A fixed axle is wanted for the last wheel of a toy gearbox, which turns at 20 rpm in grease, with 100,000 axles needed a year. Heights count from the face of the plastic boss that holds it: below lies a blind hole 2.98 mm across and 3.3 mm deep, chamfered 0.3 mm at its mouth; the wheel's 3.2 mm bore, chamfered 0.2 mm at its lower end, runs from 1.0 to 11.0 mm; a locating hole of 3.1 mm in the cover runs from 11.2 to 14.1 mm. The gears push sideways with up to 18 N at 7.2 mm and 14 N at 2.1 mm, and the wheel must neither rub on the boss nor work the axle loose.

The cover has play, so at worst the axle stands in the boss alone. With both forces pulling the same way it then sees 18 × 7.2 + 14 × 2.1 = 159 N·mm. Over the 2.65 mm³ section modulus of a 3 mm wire that is 60 MPa, so plain low-carbon steel does. C10C also heads well, and at this volume cold heading forms the collar from the wire without cutting.

The collar does three jobs. It stops the press at the right depth, gives the wheel a steel face to run on, and lets the wheel above keep the axle in. It is 5.2 mm across and 0.9 mm high, which leaves 0.1 mm under the wheel.

The axle is 17 mm long: 2.8 mm in the blind hole, short of its floor, and 0.1 mm proud of the cover. Both ends are chamfered 0.2 mm to find their holes. The collar's roots are rounded 0.15 mm. A fine knurl on the foot, which is not drawn, bites into the plastic, and nickel plating keeps rust off.

CAD program (CadQuery, mm):

```python
"""Output pin. It stands on z = 0, and the boss's face, from which the brief counts, lies at z = 2.8.

The heights among the constants count from the split between the case's two halves, 4.7 above the boss's face.
"""

import cadquery as cq

HALF = 8  # height of each half
PLATE = 1.2
INSIDE = HALF - PLATE
TOP_BOSS_H = 1.4
OUTPUT_PIN_D = 3
OUTPUT_PIN_LENGTH = 17
PIN_PROUD = 0.1
OUTPUT_PIN_TOP = HALF + TOP_BOSS_H + PIN_PROUD
PIN_CHAMFER = 0.2
OUTPUT_COLLAR = (5.2, 0.9)  # across and high: the gear runs on it and it keeps the pin in
COLLAR_ROOT_R = 0.15
FLOAT = 0.1
GAP = 0.8  # between wheels that pass over each other: 0.3 of end float, about 0.4 of rocking on the pins, and the rest for the moulds
FACE = 1.8
LOW = -INSIDE + 0.5
THIRD_WHEEL_Z = (LOW, LOW + FACE)
SECOND_WHEEL_Z = (THIRD_WHEEL_Z[1] + GAP, THIRD_WHEEL_Z[1] + GAP + FACE)
SHROUD_T = 0.7
CLUTCH_TEETH_Z = (SECOND_WHEEL_Z[0], -SHROUD_T)


def collar_foot(hub_foot, collar):
    """The height at which a pin's collar lies on its boss."""
    return hub_foot - FLOAT - collar[1]


def headed_pin(d, length, collar, seat):
    """A pin that stands on z = 0, with its collar's underside at the height seat."""
    r, rim, top = d / 2, collar[0] / 2, seat + collar[1]
    shank = cq.Workplane("XY").circle(r).extrude(length).edges("%CIRCLE").chamfer(PIN_CHAMFER)
    head = cq.Workplane("XY").workplane(offset=seat).circle(rim).extrude(collar[1])
    reach = (r + rim) / 2  # takes in the collar's roots, but not its rim
    roots = cq.selectors.BoxSelector(
        (-reach, -reach, seat - COLLAR_ROOT_R), (reach, reach, top + COLLAR_ROOT_R), boundingbox=True
    )
    return shank.union(head).edges(roots).fillet(COLLAR_ROOT_R)


OUTPUT_PIN = (OUTPUT_PIN_D, OUTPUT_PIN_LENGTH, OUTPUT_COLLAR, collar_foot(CLUTCH_TEETH_Z[0], OUTPUT_COLLAR) - OUTPUT_PIN_TOP + OUTPUT_PIN_LENGTH)

result = headed_pin(*OUTPUT_PIN)
```
